At both ends of a driverless feed wagon, slanted plough faces about 940 mm long push loose feed aside. Along the foot of each face hangs a rubber lip, 6 mm thick, and the part wanted here clamps it from the front. Behind the rubber lies a steel bar, 900 x 37 x 8 mm, with M8 threads at its middle and 300 mm to each side, 101.5 mm above the floor. Two sheet-metal blocks, 100 mm wide, hold the part from above. They end 125 mm above the floor, 375 mm to one side of the middle and 250 mm to the other. Feed presses with up to 600 N over the length. It is wet, acid and gritty, and cows lick at it. Four faces on each of 30 machines make 120 a year.

This is a flat strip of 3.04 stainless, laser cut to 900 x 47, with three 9 holes at 300 spacing for M8 button screws. Stainless stands the silage acid without paint, which the feed would scour off. The edges that the laser leaves could cut a cow's tongue, so the whole outline is rounded to 0.5 after cutting, front and back. Only the holes need no rounding, for their edges lie under the screw heads and against the rubber.

Its top edge, 125 above the floor, is welded to the feet of the two blocks. It hangs down to 78, and the rubber does the rest.

Alone it would be too weak. With 600 N spread over its length, the 525 between the two blocks would see about 320 MPa in so thin a strip. Screwed through the rubber to the 8 mm bar it takes only some 7 % of that bending, about 20 MPa. It is bent harder where it hangs from the blocks, for the bar ends 5 below them. The block at 250 takes 600 x 375 / 625 = 360 N. If that presses at the strip's foot, 47 under the weld, it bends the 100 of width there with 17 Nm, to about 110 MPa, or 160 if the weld leaves the rounding at the back unfilled and only 2.54 of thickness carries; 304 yields at some 210. So the strip can stay thin, and the heavy bar stays behind the rubber.

CAD program (build123d, mm):

```python
"""Corner strip. It is drawn lying flat: y is the height above the floor, and its back, against the rubber, lies on z = 0."""

from build123d import *

T3 = 3.04
CLEAR = {3: 3.4, 4: 4.5, 5: 5.5, 6: 6.6, 8: 9, 10: 11, 12: 13.5, 14: 15.5, 16: 17.5, 20: 22}  # ISO 273 clearance holes
STRIP_Z = 78
STRIP_H = 47
CORNER_STRIP = (900, 3)
EDGE_R = 0.5  # cows lick at the strip


def span(u0, u1, v0, v1, mode=Mode.ADD):
    """A rectangle in the open sketch, by its edges."""
    with Locations(((u0 + u1) / 2, (v0 + v1) / 2)):
        Rectangle(abs(u1 - u0), abs(v1 - v0), mode=mode)


def pierce(d, *points):
    """Round holes in the open sketch."""
    with Locations(*points):
        Circle(d / 2, mode=Mode.SUBTRACT)


def strip_screws(size):
    length, count = size
    return [((k - (count - 1) / 2) * length / count, STRIP_Z + STRIP_H / 2) for k in range(count)]


size = CORNER_STRIP
foot = STRIP_Z
head = STRIP_Z + STRIP_H
t = T3
hole = CLEAR[8]

with BuildPart() as bar:
    with BuildSketch():
        span(-size[0] / 2, size[0] / 2, foot, head)
        pierce(hole, *strip_screws(size))
    extrude(amount=t)
    fillet(bar.edges().filter_by(Axis.X) + bar.faces().filter_by(Axis.X).edges(), EDGE_R)  # the whole outline, but not the holes

result = bar.part
```
